This is the underside of the centre wing of a small unmanned aeroplane, closed over a frame of spars and ribs. Datum: the centre line, and a line 195 mm behind the leading edge; y runs forward, sizes in mm.

- Covers x = ±356 and y = 195 to −110. Flat, but from y = 134 forward it curves up 12.2 to the leading edge.
- Glued to spars at y = 158, 107 and −22. Between the last two it is also glued to a plywood floor within x = ±63 and, outside that, to foam stringers at y = 10, 41 and 72, which leave the hatches free.
- Flaps lie between x = 100 and 288 each side, front edge at y = −34, and swing down. Their 3 mm brackets stand just beyond each end.
- Servo hatches of 64 × 54, corners R4, sit in it at (±178, 16).
- Four 15 mm metal spacers at (±53, 85) and (±53, −6) carry the wing bolts' clamping force.
- Wiring needs 28 at (0, 74). Bolts with 8.5 mm heads are reached at (±296, 126).
- Air load about 1.1 kPa; rain; petrol splashed from the filler, which sits just under the leading edge at x = −96.
- 60 a year.

The frame carries the bending, so the skin has to hold its shape, take the air load and stay light. I form it from polycarbonate, nominally 0.8 mm thick. It is tough enough to survive stones from the strip, and the shallow curve at the leading edge releases easily from a simple plug. At 60 a year one plug is enough, and the router cuts every opening in a single set-up.

Bare polycarbonate does not stand the petrol: it crazes and then cracks where it is stressed. So the outside and the cut edges get a fuel-proof two-part polyurethane paint that is made for polycarbonate, as the solvents in other paints can craze it too. It goes on once the wing is glued up, so the epoxy grips bare plastic, and it cures fully before the tank is first filled. A coat of 0.05 mm adds about 12 g to the skin's 172 g.

Each flap gets a notch from x = 93 to 295, open to the rear, with its front edge at y = −31. That leaves 3 mm ahead of the flap and 7 mm beside it for the brackets. Its inner corners have a 3 mm radius, so no crack starts there.

The hatch openings are 0.4 mm larger all round than the hatches. The spacer holes are 15.5 mm, so the bolts clamp metal and the plastic cannot creep under them. Holes of 12 mm let the joint bolts' heads pass, and a 28 mm hole passes the wiring.

The part in build123d (millimetres):

```python
"""Centre lower skin."""

from functools import cache
from build123d import *

BOND = 0.1  # epoxy line
ALU_MID = 3.04
SKIN = 0.8  # bare sheet; the fuel-proof paint outside and on the cut edges is not drawn
ROUTED_R = 3
HALF_SPAN = 1650
JOINT_X = 356
ROOT_LE, ROOT_TE, TIP_LE, TIP_TE = 195, -110, 75, -90
NOSE_RISE, CAMBER, CHIN = 0.04, 0.275, 0.2  # of the chord
EDGE = 2 * SKIN + BOND  # trailing edge
SEAM = 0.2
BAR_Y = 126
BAR_BOLT = 60
BAY_HALF, BAY_Y = 62, (-19, 95)  # opening in the centre wing's top
WING_BOLTS = [(x, y) for y in (85, -6) for x in (53, -53)]
LOOM_Y, LOOM_D = 74, 28
HINGE_Y = -40
FLAP_X = (100, 288)
FLAP_LE = 6
PUSHROD = 64
HATCH_AT = (-17.5, 53)
HATCH = (64, 54)
SERVO_SHAFT = (61, 7.1)
BOOM_X = 335
BOOM_RISE = 13
STUB_D = 23.812
WING_SPACER_D = 15  # the four metal spacers that the wing bolts clamp
FLAP_MID = sum(FLAP_X) / 2
CUT, KEEP = Mode.SUBTRACT, Mode.INTERSECT


def steps(a, b, n=12):
    return [a + (b - a) * k / n for k in range(n + 1)]


def solve(f, value, low, high):
    """Where the steadily rising or falling f reaches value."""
    rising = f(high) > f(low)
    for _ in range(40):
        mid = (low + high) / 2
        low, high = (mid, high) if (f(mid) < value) == rising else (low, mid)
    return low


def contour(*runs):
    """A closed wire through corners (points), splines (lists of points) and ready edges."""
    edges, ends = [], []
    for run in runs:
        if isinstance(run, list):
            run = Edge.make_spline([Vector(p) for p in run], parameters=steps(0, 1, len(run) - 1))
        start, end = (run @ 0, run @ 1) if isinstance(run, Edge) else (Vector(run), Vector(run))
        if ends and (start - ends[-1]).length > 1e-5:
            edges.append(Edge.make_line(ends[-1], start))
        if isinstance(run, Edge):
            edges.append(run)
        ends += [start, end]
    if (ends[0] - ends[-1]).length > 1e-5:
        edges.append(Edge.make_line(ends[-1], ends[0]))
    return Wire(edges)


def region(*runs):
    face = Face(contour(*runs))
    return face if face.normal_at().Z > 0 else -face


def rounded(*corners):
    """A polygon of corners (x, y) or (x, y, radius)."""
    face = region(*(c[:2] for c in corners))
    for x, y, radius in (c for c in corners if len(c) > 2 and c[2]):
        face = face.fillet_2d(radius, [face.vertices().sort_by_distance((x, y, 0))[0]])
    return face


def panel(x0, x1, y0, y1, radius=0):
    return rounded((x0, y0, radius), (x1, y0, radius), (x1, y1, radius), (x0, y1, radius))


def window(x0, x1, y0, y1, radius=0):
    add(panel(x0, x1, y0, y1, radius), mode=CUT)


def holes(d, *centres):
    with Locations(*centres):
        Circle(d / 2, mode=CUT)


def tapered(section, x0, x1, mode=Mode.ADD):
    """The ruled solid between section(x0) and section(x1)."""
    loft([Plane.YZ.offset(x) * section(x) for x in (x0, x1)], ruled=True, mode=mode)


def trim(plan):
    extrude(Pos(0, 0, -100) * plan, 200, dir=(0, 0, 1), mode=KEEP)


def inward(curve, s, depth):
    """The point that lies depth to the left of the curve."""
    way = (curve(s + 1e-4) - curve(s - 1e-4)).normalized()
    return curve(s) + Vector(-way.Y, way.X) * depth


def trace(curve, depth=0.0, start=0.0, end=1.0):
    return [inward(curve, s, depth) for s in steps(start, end, 16)]


def chord_y(x, fraction):
    """y at that fraction of the outer panel's chord."""
    out = (x - JOINT_X) / (HALF_SPAN - JOINT_X)
    front, back = ROOT_LE + (TIP_LE - ROOT_LE) * out, ROOT_TE + (TIP_TE - ROOT_TE) * out
    return front + (back - front) * fraction


def wing_top(x=JOINT_X):
    chord = chord_y(x, 0) - chord_y(x, 1)
    return lambda s: Vector(chord_y(x, s * s), chord * (1 - s * s) * (NOSE_RISE + CAMBER * s) + EDGE * s * s)


def wing_chin(x=JOINT_X):
    chord = chord_y(x, 0) - chord_y(x, 1)
    return lambda s: Vector(chord_y(x, CHIN * s * s), chord * NOSE_RISE * (1 - s) ** 2)


def lower_section(x=JOINT_X):
    back = chord_y(x, 1.04)
    return region(trace(wing_chin(x)), (back, 0), (back, SKIN), trace(wing_chin(x), -SKIN)[::-1])


def hatch_opening(x, y):
    with Locations((x + HATCH_AT[0], y + HATCH_AT[1])):
        RectangleRounded(HATCH[0] + 0.8, HATCH[1] + 0.8, 4.4, mode=CUT)


FLAP_STATION = (FLAP_MID + ALU_MID / 2, HINGE_Y + PUSHROD - SERVO_SHAFT[0])


def centre_plan(upper):
    """The centre skins as trimmed, seen from above."""
    with BuildSketch() as plan:
        front, end = ROOT_LE + 20, JOINT_X + 20
        if upper:
            half = STUB_D / 2 + 0.3
            waist = inward(wing_top(), solve(lambda s: inward(wing_top(), s, SKIN).Y, BOOM_RISE, 0.6, 1), SKIN).X
            point = inward(wing_top(), solve(lambda s: inward(wing_top(), s, SKIN).Y, BOOM_RISE + half, 0.6, 1), SKIN).X
            shoulder = waist + 0.6 * (point - waist)
            slot = [(-half, ROOT_TE), (-half, shoulder, 60), (-2.8, point, ROUTED_R), (2.8, point, ROUTED_R), (half, shoulder, 60), (half, ROOT_TE)]
            add(rounded((0, front), (0, ROOT_TE), *((BOOM_X + c[0], *c[1:]) for c in slot), (end, ROOT_TE), (end, front)))
            window(-BAY_HALF, BAY_HALF, *BAY_Y, 6)
        else:
            x0, x1, y = FLAP_X[0] - 7, FLAP_X[1] + 7, HINGE_Y + FLAP_LE + 3
            add(rounded((0, front), (0, ROOT_TE), (x0, ROOT_TE), (x0, y, ROUTED_R), (x1, y, ROUTED_R), (x1, ROOT_TE), (end, ROOT_TE), (end, front)))
            hatch_opening(*FLAP_STATION)
            holes(12, (JOINT_X + SEAM / 2 - BAR_BOLT, BAR_Y))
            holes(WING_SPACER_D + 0.5, *WING_BOLTS)
            holes(LOOM_D, (0, LOOM_Y))
        mirror(about=Plane.YZ)
    return plan.sketch.face()


@cache
def make_centre_lower_skin():
    with BuildPart() as skin:
        tapered(lambda x: lower_section(), -JOINT_X, JOINT_X)
        trim(centre_plan(False))
    return skin.part


result = make_centre_lower_skin()
```
